- By this lever the operator takes a mower's blade in and out of drive. It swings level through 22° about the crankshaft.
- Datum: crankshaft's axis, at the deck's upper face; radius outward, height up.
- It bolts to the upright side of a hub arm under the deck: two M6 threads at radius 130 and 146 mm, height −42 mm. The hub's top is at −34 mm.
- It comes up through a curved slot in the deck, open from radius 121 to 155.5 mm. The slot's ends stop the swing.
- An inductive sensor of 3 mm range must find it from 2 mm away, at radius 138 mm, height 19 mm.
- A push-on rubber grip with a flat socket, 17.4 mm high, 5.6 mm thick and 89 mm deep, is held at radius 298 mm, height 68 mm.
- Hand force: 65 N in use, 150 N at worst. 200 a year.

One flat plate can reach from the hub to the hand, since everything it meets lies in one upright plane. I laser cut it from 6 mm S235, with no bends or welds.

The leg is 32 mm wide, from radius 122 to 154 mm. It passes the slot with 1 mm or more at each edge, and its flat side is the sensor's target. Above the deck it turns outward into an arm that tapers from 32 to 18 mm, which the grip's socket squeezes.

The hand pushes across the plate, its weak way. At the arm's root, 150 N acts 144 mm out: 21.6 N m on 192 mm³ is 112 MPa. The leg is worse off where it leaves the hub. There the hand acts 102 mm up and 160 mm out: 80 MPa of bending and about 71 MPa of shear from twist, or 146 MPa together. S235 carries both.

The corners between leg and arm are rounded to 12 mm, and the tip is round so that the grip slides on. Two 6.6 mm holes take the hub's screws.

The part in build123d (millimetres):

```python
"""Clutch lever. Swings level; x from the crankshaft, y from the ground, with the deck's upper face at y = 185. About 65 N at the grip takes the blade out."""

from build123d import *

CUT = 70
CLEAR = {3: 3.4, 4: 4.5, 5: 5.5, 6: 6.6, 8: 9, 10: 11, 12: 13.5}                     # ISO 273
DECK_Z = CUT + 115
ROLLER_Z = 143
LEVER_T, LEVER_IN, LEVER_OUT, LEVER_GRIP, LEVER_GRIP_Z, LEVER_SCREWS = 6, 122, 154, 252, 253, (130, 146)

foot, low, top, end = ROLLER_Z - 9, LEVER_GRIP_Z - 9, LEVER_GRIP_Z + 9, LEVER_GRIP + 80
with BuildPart() as lever:
    with BuildSketch() as outline:
        Polygon((LEVER_IN, foot), (LEVER_OUT, foot), (LEVER_OUT, low - 14), (LEVER_GRIP - 10, low), (end, low), (end, top), (LEVER_IN, top), align=None)
        fillet([v for v in outline.vertices() if v.Y > DECK_Z and v.X <= LEVER_OUT], 12)
        with Locations((end, LEVER_GRIP_Z)):
            Circle(9)
        with Locations(*[(x, ROLLER_Z) for x in LEVER_SCREWS]):
            Circle(CLEAR[6] / 2, mode=Mode.SUBTRACT)
    extrude(amount=LEVER_T)

result = lever.part
```
